- Bottom member of a gym machine's side frame, lying front to back. Two per machine, 600 a year.
- Distances run rearward from the front of the machine.
- Two feet, each 76 mm long, carry it from below, centred at 72 and 1864 mm.
- Two legs of 38.1 mm square tube stand on its top, centred at 975 and 1617 mm.
- A floor frame lies against its inner side with an end plate 63.5 mm high. Two M12 bolts cross the rail there at 180 and 434 mm, at mid-height, each in a bush of 22.2 mm outside diameter that passes right through.
- Worst load: 3.5 kN down, taken as all coming through the front leg.
- Indoors, with sweat and cleaning water.

The load stands between feet 1792 mm apart, so 3.5 kN at the front leg makes about 1570 N·m. I use 63.5 × 38.1 × 3 tube in S355, on edge. Its section modulus of about 9200 mm³ gives about 170 MPa against a yield of 355. Laid flat, the same tube would see about 230 MPa. On edge, its top is also exactly as wide as the legs, and its side as high as the floor frame's end plate.

At 1897 mm long it covers the rear foot except for the last 5 mm. The bush holes are 22.5 mm, through both walls at mid-height, where bending stress is lowest.

The tube is sawn square and drilled in a jig, so that left and right rails are the same piece. It is powder-coated after the side frame is welded.

The part in CadQuery (millimetres):

```python
"""Floor rail."""

import cadquery as cq

SIDES = (-1, 1)  # front, rear
WIDE, DEEP, CORNER = 38.1, 63.5, 4
WALL = 3
SPACER_HOLE = 22.5
RAIL_LENGTH = 1897
ARCH_X, POST_X = 131, 483
FLOOR_X = (ARCH_X + POST_X) / 2
FLOOR_PITCH = 254


def tube(depth, width, wall, corner, length):
    """Box tube along z from 0."""
    bore = (
        cq.Workplane("XY")
        .rect(depth - 2 * wall, width - 2 * wall)
        .extrude(length)
        .edges("|Z")
        .fillet(corner - wall)
    )
    return (
        cq.Workplane("XY")
        .rect(depth, width)
        .extrude(length)
        .edges("|Z")
        .fillet(corner)
        .cut(bore)
    )


result = (
    tube(DEEP, WIDE, WALL, CORNER, RAIL_LENGTH)
    .copyWorkplane(cq.Workplane("XZ", origin=(0, -WIDE / 2, 0)))
    .pushPoints([(0, FLOOR_X + s * FLOOR_PITCH / 2) for s in SIDES])
    .hole(SPACER_HOLE)
)
```
